- Houses three circuit boards of a battery-driven scrubbing robot and keeps splashes off them.
- Datum: top of the steel floor pan, at the box's centre; x across, y forward.
- Pan: M4 threads at x ±42, y ±24. Axle clamps beside them stand 32.5 high.
- Boards, 1.6 thick: one 146 × 100 in the middle, with eight holes at x 0 and ±68, y 0 and ±45 (none at the centre); two 62 × 74 at x ±107, y −13, each with holes at ±26.5, ±32.5. Plugs need 60 above them.
- Wheel and brake leads come from below at y 40, x ±102 and ±122, with plugs fitted. The wheel plugs need an 18 hole. Slit rubber grommets then close the holes round the leads.
- Other cables leave front and rear, about 103 up. Rubber combs, 3 thick and glued to the inside of the wall, close the openings round them.
- Room: y −70 to 67, height 143. It is lowered through a gap 296 wide.
- A separate cover closes the top.
- Currents up to 30 A. 2,000 a year.

With 30 A inside, the plastic must not feed a fire, so I choose flame-retardant ABS. Sixteen board posts, four feet and the cable openings come out of one injection mould.

The tub is 288 × 114 at the rim and 75 high, with 2.5 mm walls that lean about 1° for release. Its floor stands 42.5 above the pan, 10 clear of the axle clamps. Four hollow feet bridge that height. They are open from above, so a driver reaches the screws from inside, and their walls stay close to 2.5.

The boards sit on posts 7.5 above the floor, so water that gets in does not reach them at once. Holes of 18 and 9 in the floor pass the wheel and brake leads. The other cables lie in notches cut 24 down from the rim, so a finished harness is laid in, not threaded through. Four ears outside the wall take the cover's screws, so these holes do not open into the box.

The part in CadQuery (millimetres):

```python
"""Control box. The brief's datum, the top of the pan, lies at z = 82.5."""

import math
import cadquery as cq

THIN_BLEND = 1.2
SHEET = 2.5
PAN = 80
PAN_TOP = PAN + SHEET
CLEAR = {3: 3.4, 4: 4.5, 5: 5.5, 6: 6.6}
WHEEL_Y = 40
BOX = [(125, 142.7, -55.7, 55.7, 5), (200, 144, -57, 57, 6.3)]
BOX_WALL = 2.5
BOARD_Z = 135
BOX_FEET = [(x, y) for x in (-42, 42) for y in (-24, 24)]
BOX_EARS = [(x, y) for x in (-125, 125) for y in (-60.5, 60.5)]
WHEEL_PORT_X, WHEEL_PORT, BRAKE_PORT_X, BRAKE_PORT = 102, 18, 122, 9  # with their slit grommets out, the plugs pass
POWER_HOLES = [(x, y) for x in (-68, 0, 68) for y in (-45, 45)] + [(-68, 0), (68, 0)]
DRIVER_HOLES = [(x, y) for x in (-26.5, 26.5) for y in (-32.5, 32.5)]
DRIVERS = [(107, -13), (-107, -13)]
FRONT_NOTCHES, REAR_NOTCHES, NOTCH_Z = [(-96, -38), (38, 82)], [(-74, -26), (34, 74)], 176
SIDES = (1, -1)


def rods(points, z, d, length, end_d=None):
    """Cylinders from height z, or cones that end at end_d. A negative length goes down."""
    plane = cq.Workplane("XY", origin=(0, 0, z)).pushPoints(points)
    if end_d is None:
        return plane.circle(d / 2).extrude(length)
    way = cq.Vector(0, 0, math.copysign(1, length))
    cone = cq.Solid.makeCone(d / 2, end_d / 2, abs(length), cq.Vector(0, 0, 0), way)
    return plane.eachpoint(lambda loc: cone.moved(loc), True)


def pilots(points, z, d, depth):
    """The drafted holes for thread-forming screws."""
    return rods(points, z, d + 0.011 * depth, -depth, d - 0.011 * depth)


def tub(*rows):
    """A loft through rounded rectangles."""
    sections = [
        cq.Sketch()
        .rect(2 * half, front - rear)
        .vertices()
        .fillet(radius)
        .moved(cq.Location(cq.Vector(0, (rear + front) / 2, z)))
        for z, half, rear, front, radius in rows
    ]
    return cq.Workplane("XY").placeSketch(*sections).loft(ruled=True)


def row(rows, z, inset=0.0):
    """The section of a straight taper at height z, set in all round."""
    share = (z - rows[0][0]) / (rows[-1][0] - rows[0][0])
    _, half, rear, front, radius = (a + (b - a) * share for a, b in zip(rows[0], rows[-1]))
    return z, half - inset, rear + inset, front - inset, max(radius - inset, 0.5)


def taper(rows, z0, z1, inset=0.0):
    return tub(row(rows, z0, inset), row(rows, z1, inset))


def notch(a, b, end):
    """A notch through the front (end = 1) or rear (end = -1) wall, narrowing downward."""
    z0 = BOX[1][0] + 5
    loss = (z0 - NOTCH_Z) * math.tan(math.radians(3))
    return (
        cq.Workplane("XZ")
        .polyline([(a - 1, z0), (b + 1, z0), (b + 1 - loss, NOTCH_Z), (a - 1 + loss, NOTCH_Z)])
        .close()
        .extrude(-end * 70)
    )


BOARD_SCREWS = POWER_HOLES + [(cx + x, cy + y) for cx, cy in DRIVERS for x, y in DRIVER_HOLES]

bottom, top = BOX[0][0], BOX[1][0]
floor = bottom + BOX_WALL
FOOT, FOOT_BORE = (22, 17), (17.3, 12.3)


def inside_corner(edge):
    """The sharp inside edges round the floor, the board posts and the feet."""
    z = edge.Center().z
    radius = edge.radius() if edge.geomType() == "CIRCLE" else 0
    if abs(z - floor) < 0.02:
        return abs(radius - FOOT_BORE[0] / 2) > 0.01  # all but the rims of the feet
    if abs(z - bottom) < 0.02:
        return abs(radius - FOOT[0] / 2) < 0.01
    return abs(z - PAN_TOP - BOX_WALL) < 0.02 and abs(radius - FOOT_BORE[1] / 2) < 0.01


body = tub(*BOX).faces("<Z").edges().fillet(THIN_BLEND + BOX_WALL)
body = body.union(rods(BOX_EARS, top, 8.4, -10, 8))
body = body.union(rods(BOX_FEET, bottom, FOOT[0], PAN_TOP - bottom, FOOT[1]))
body = body.cut(taper(BOX, floor, top + 1, BOX_WALL))
body = body.cut(rods(BOX_FEET, floor, FOOT_BORE[0], PAN_TOP - bottom, FOOT_BORE[1]))
body = body.cut(rods(BOX_FEET, PAN_TOP, CLEAR[4], 5))
body = body.union(rods(BOARD_SCREWS, bottom + 1, 6.4, BOARD_Z - bottom - 1, 6))
body = body.edges().filter(inside_corner).fillet(THIN_BLEND)
body = body.cut(pilots(BOARD_SCREWS, BOARD_Z, 2.3, 8.5))
body = body.cut(rods(BOX_EARS, top, 2.8, -10))
for x, d in ((WHEEL_PORT_X, WHEEL_PORT), (BRAKE_PORT_X, BRAKE_PORT)):
    body = body.cut(rods([(s * x, WHEEL_Y) for s in SIDES], bottom, d, BOX_WALL))
for end, notches in ((1, FRONT_NOTCHES), (-1, REAR_NOTCHES)):
    for a, b in notches:
        body = body.cut(notch(a, b, end))

result = body
```
